Inside a flooded model hull, an acrylic cylinder rests in two half-round saddles. Something has to hold it down at each saddle, and a person with a screwdriver must be able to free it from above.

- Cylinder: 101.6 mm outside; its axis is the datum.
- Saddle: it supports the cylinder from below, up to 6.8 mm under the axis. On each side a screw post stands 59.1 mm from the axis, with its top 6.8 mm below the axis and a pilot hole for a 2.9 mm thread-forming screw.
- Along the cylinder the saddle is 10 mm wide.
- Lift: the cylinder displaces 2.6 litres, so at most 26 N upward, shared by two places.
- The acrylic must not be scratched or point-loaded, and the grip has to take up small differences in tube size.
- Fresh or chlorinated water, permanently wet inside.
- 24 a year.

A thin band spreads its grip over half the tube, which suits acrylic better than any clamp with edges. I use stainless 316 strip, 10 mm wide like the saddle and 0.8 mm thick. Its ears are bent on a brake first. They would keep rolls from reaching the ends of the half circle, so that is bent by hand round a plain bar, thinner than the tube because the strip springs open. No other tool is needed for two dozen.

Past the half circle the band runs straight down for 3 mm, then turns outward with a 1.5 mm inside radius into an 11 mm ear. The ear's underside is 5.3 mm below the axis, so 1.5 mm stays open above the post. The screws therefore tighten the band on the tube before the ears can touch, and the gap takes up tube tolerance.

Each screw sees at most 6.5 N of lift. At 7.9 mm from the band that bends the ear to about 48 MPa, so tightening, not buoyancy, is its real load. In soft 316 (205 MPa) the ear starts to yield at about 28 N on its screw, and a screwdriver gives far more: stop as soon as the band lies snug, with the gap under the ears still open. The holes are 3.4 mm, with room to find the posts.

The model, in build123d:

```python
"""Ballast strap. The cylinder's axis is z, pointing forward, with y up and x to port; so the holes, drilled toward STARBOARD (-y), run down through the ears."""

import math
from build123d import *

FORE, AFT, PORT, STARBOARD, UP, DOWN = (Vector(v) for v in [(1, 0, 0), (-1, 0, 0), (0, 1, 0), (0, -1, 0), (0, 0, 1), (0, 0, -1)])
SIDES = (-1, 1)  # starboard, port
SCREW_CLEAR = 3.4
STRAP_T = 0.8
STRAP_W = 10
STRAP_LEG = 3
STRAP_BEND = 1.5
STRAP_EAR = 11
STRAP_DROP, STRAP_SCREW = STRAP_LEG + STRAP_BEND + STRAP_T, STRAP_T + STRAP_BEND + 6
BIG_D = 101.6


def boss(starts, way, d, length, mode=Mode.ADD):
    """A cylinder from one point, or from each of a list of points."""
    with Locations(*[Plane(start, z_dir=way) for start in (starts if isinstance(starts, list) else [starts])]):
        Cylinder(d / 2, length, align=(Align.CENTER, Align.CENTER, Align.MIN), mode=mode)


def hole(starts, way, d, depth):
    boss(starts, way, d, depth, Mode.SUBTRACT)


def polar(radius, degrees):
    return radius * math.cos(math.radians(degrees)), radius * math.sin(math.radians(degrees))


def course(steps, offset=0):
    """The edges of a flat path from the origin along x, moved to its left by offset. A step is a length, or a bend (degrees to the left, radius)."""
    point, heading, edges = Vector(0, 0), 0, []
    left = lambda angle: Vector(*polar(1, angle + 90))
    for step in steps:
        if isinstance(step, tuple):
            angle, radius = step[0], math.copysign(step[1], step[0])
            centre = point + left(heading) * radius
            edges.append(Edge.make_three_point_arc(*(centre + left(heading + angle * t) * (offset - radius) for t in (0, 0.5, 1))))
            heading += angle
            point = centre - left(heading) * radius
        else:
            end = point + Vector(*polar(step, heading))
            edges.append(Edge.make_line(point + left(heading) * offset, end + left(heading) * offset))
            point = end
    return edges


def band(steps, thickness):
    """The section of a strip that is bent along a course."""
    a, b = course(steps, thickness / 2), course(steps, -thickness / 2)
    return Face(Wire([*a, Edge.make_line(a[-1] @ 1, b[-1] @ 1), *b, Edge.make_line(b[0] @ 0, a[0] @ 0)]))


def strap_course(tube_d):
    ear = (90, STRAP_BEND + STRAP_T / 2)
    return [STRAP_EAR, ear, STRAP_LEG, (-180, (tube_d + STRAP_T) / 2), STRAP_LEG, ear, STRAP_EAR]


def strap_start(tube_d):
    return -tube_d / 2 - STRAP_T - STRAP_BEND - STRAP_EAR, STRAP_T / 2 - STRAP_DROP


tube_d = BIG_D

with BuildPart() as piece:
    extrude(Pos(*strap_start(tube_d)) * band(strap_course(tube_d), STRAP_T), STRAP_W / 2, both=True)
    hole([(side * (tube_d / 2 + STRAP_SCREW), 0, 0) for side in SIDES], STARBOARD, SCREW_CLEAR, 10)

result = piece.part
```
